A 230 V, 50 Hz induction motor of two poles needs the core that carries its two like windings, each of which sends 1,344 wires of 0.45 mm through it and is inserted from the bore. The core is held in a steel shell with an 84.5 mm seat that ends at a shoulder of 83.7 mm bore, and a 44 mm rotor turns inside it; between the spigots of the two end shields there are 110.5 mm, of which the end turns take 18 mm at each end. It must pass its heat to the shell and hold against 0.9 N m of peak torque, and 8,000 are made a year.

Alternating flux would heat solid iron, so the core is a stack of 140 stamped sheets, 0.5 mm thick, in M400-50A. At 70 mm long it leaves 2.25 mm beyond each set of end turns.

The outside is ground to 84.58 mm. That is 0.08 mm over the shell's seat, so the press fit holds the torque and conducts the heat. The 44.7 mm bore leaves 0.35 mm of air round the rotor.

There are 24 slots, six for each winding under each pole. The teeth are 2.4 mm wide with parallel sides, so the flux is not pinched along them. Each gathers 5.85 mm of bore, 2.4 times its width, and the 9 mm yoke sees 22.35 / 9 = 2.5 times the gap's density, so both work about equally hard.

A slot has 49 mm². Its 1,344 / 12 = 112 wires take 18 mm², which leaves room for insulation. The 1.8 mm mouth lets the wires in.

The model, in FreeCAD:

```python
"""Stator core."""

import math
import FreeCAD as App
import Part
from FreeCAD import Vector

PRESS_FIT = 0.04
STATOR_SEAT_D = 84.5
CORE_L = 70
STATOR_BORE = 44.7
SLOTS = 24
TOOTH_W = 2.4
SLOT_R0 = 23.4
SLOT_R1 = 33.3
SLOT_GAP = 1.8
STATOR_D = STATOR_SEAT_D + 2 * PRESS_FIT


def slope(degrees):
    return math.tan(math.radians(degrees))


def stator_slot(a):
    """One slot between two parallel teeth."""
    inner, outer = [r * slope(180 / SLOTS) - TOOTH_W / 2 for r in (SLOT_R0, SLOT_R1)]
    points = [
        Vector(SLOT_R0, -inner, 0),
        Vector(SLOT_R1, -outer, 0),
        Vector(SLOT_R1, outer, 0),
        Vector(SLOT_R0, inner, 0),
    ]
    profile = Part.Face(Part.makePolygon(points + points[:1]))
    slot = profile.extrude(Vector(0, 0, CORE_L))
    corners = [
        e for e in slot.Edges
        if e.CenterOfMass.x > SLOT_R1 - 0.01 and e.Length > CORE_L - 0.01
    ]
    slot = slot.makeFillet(1.5, corners)
    gap = Part.makeBox(4, SLOT_GAP, CORE_L, Vector(SLOT_R0 - 2, -SLOT_GAP / 2, 0))
    return slot.fuse(gap).removeSplitter().rotated(Vector(0, 0, 0), Vector(0, 0, 1), a)


core = Part.makeCylinder(STATOR_D / 2, CORE_L)
core = core.cut(Part.makeCylinder(STATOR_BORE / 2, CORE_L))
core = core.cut([stator_slot(360 * i / SLOTS) for i in range(SLOTS)])

result = core
Part.show(result)
```
